- A vertical ball screw hangs in this part by two angular-contact bearings, each 8 × 22 × 7.
- Datum: screw axis at the part's underside; y back, z up.
- It stands in a housing trough 44 wide. The trough's floor, at y 29, has M4 threads at x ±16.5 and 4 mm dowel holes at x ±8, all at z 8.5; the wall is 6 thick.
- Rail seats begin at y −8. In front of them guide blocks pass at x ±17 and beyond, their rear faces at y −11, and a slider passes at y −21.
- A retainer plate, its underside at z 17, clamps the outer rings with M3 screws at y ±15.
- Load: 133 N weight at rest, 670 N either way if the drive stalls.
- Indoors, greased. Yearly need: 200.

A stall sets the size. 670 N acts 29 mm in front of the mounting face. Upward is the worse way: the block tips about its upper edge, 8.2 mm above the screws, so the two M4 screws share 670 × 29 / 8.2 = 2.4 kN, about 135 N/mm² in each. That is acceptable for a rare event.

The block is milled from 6061. Its body is 43.4 mm wide, 0.3 mm clear of the trough at each side, and stops at y −5.2, short of the rail seats. Only a nose 25 mm wide runs on to y −19, between the guide blocks and 2 mm behind the slider.

The 22 mm seat is bored from the top, 13.7 mm deep, over a 3 mm floor that carries the weight. The bearing pair is 14 mm high and so stands 0.3 mm proud; the retainer presses on the rings, not on the block. Two dowels bring the axis back to its place after service.

The part in OpenSCAD (millimetres):

```openscad
// Screw support. Holds the pair of angular contact bearings that the ball screw hangs in.

$fn = 96;

PITCH = 0.5;  // M3
CLEAR = 4.5;  // M4
LEAD_IN = 0.4;
DOWEL = 4;
PRESS = 0.02;  // holes for pressed pins are reamed so much under size
BEARING_608 = [8, 12.5, 22, 7];
DOWEL_IN = 7;
Z_BACK = 35;
Z_WALL = 6;
Z_TROUGH = 22;
SUPPORT_H = 17;
SUPPORT_FRONT = -19;
SUPPORT_SCREWS = [-16.5, 16.5];
SUPPORT_DOWELS = [-8, 8];
RETAINER_SCREW_Y = [-15, 15];
RETAINER_NIP = 0.3;
SUPPORT_GRIP = 34.2;

back = Z_BACK - Z_WALL;
top = SUPPORT_H - RETAINER_NIP;
eps = 0.01;

module block(x0, x1, y0, y1, z0, z1) {
    translate([x0, y0, z0])
        cube([x1 - x0, y1 - y0, z1 - z0]);
}

// Holes go down from the origin.
module hole(d, depth) {
    translate([0, 0, -depth])
        cylinder(d = d, h = depth + eps);
}

// A bore with a lead-in.
module seat(d, depth) {
    hole(d, depth);
    translate([0, 0, -LEAD_IN])
        cylinder(r1 = d / 2, r2 = d / 2 + LEAD_IN + eps, h = LEAD_IN + eps);
}

// Blind and reamed, over their drill.
module pin_hole(d, depth) {
    seat(d, depth);
    hole(round((d - 0.2) * 20) / 20, depth + 1);
}

// A blind thread over its tap drill.
module tapped(m, depth, pitch) {
    hole(m, depth);
    hole(round((m - pitch) * 20) / 20, depth + 2 * pitch);
}

// A place on the back face, looking toward +y.
module on_back(x) {
    translate([x, back, SUPPORT_H / 2])
        rotate([-90, 0, 0])
            children();
}

difference() {
    union() {
        block(0.3 - Z_TROUGH, Z_TROUGH - 0.3, back - SUPPORT_GRIP, back, 0, top);
        block(-12.5, 12.5, SUPPORT_FRONT, back, 0, top);
    }

    translate([0, 0, top]) {
        seat(BEARING_608[2], 2 * BEARING_608[3] - RETAINER_NIP);
        hole(17, top + eps);
        for (y = RETAINER_SCREW_Y)
            translate([0, y, 0])
                tapped(3, 7, PITCH);
    }

    for (x = SUPPORT_SCREWS)
        on_back(x) hole(CLEAR, SUPPORT_GRIP + eps);
    for (x = SUPPORT_DOWELS)
        on_back(x) pin_hole(DOWEL - PRESS, DOWEL_IN + 1);
}
```
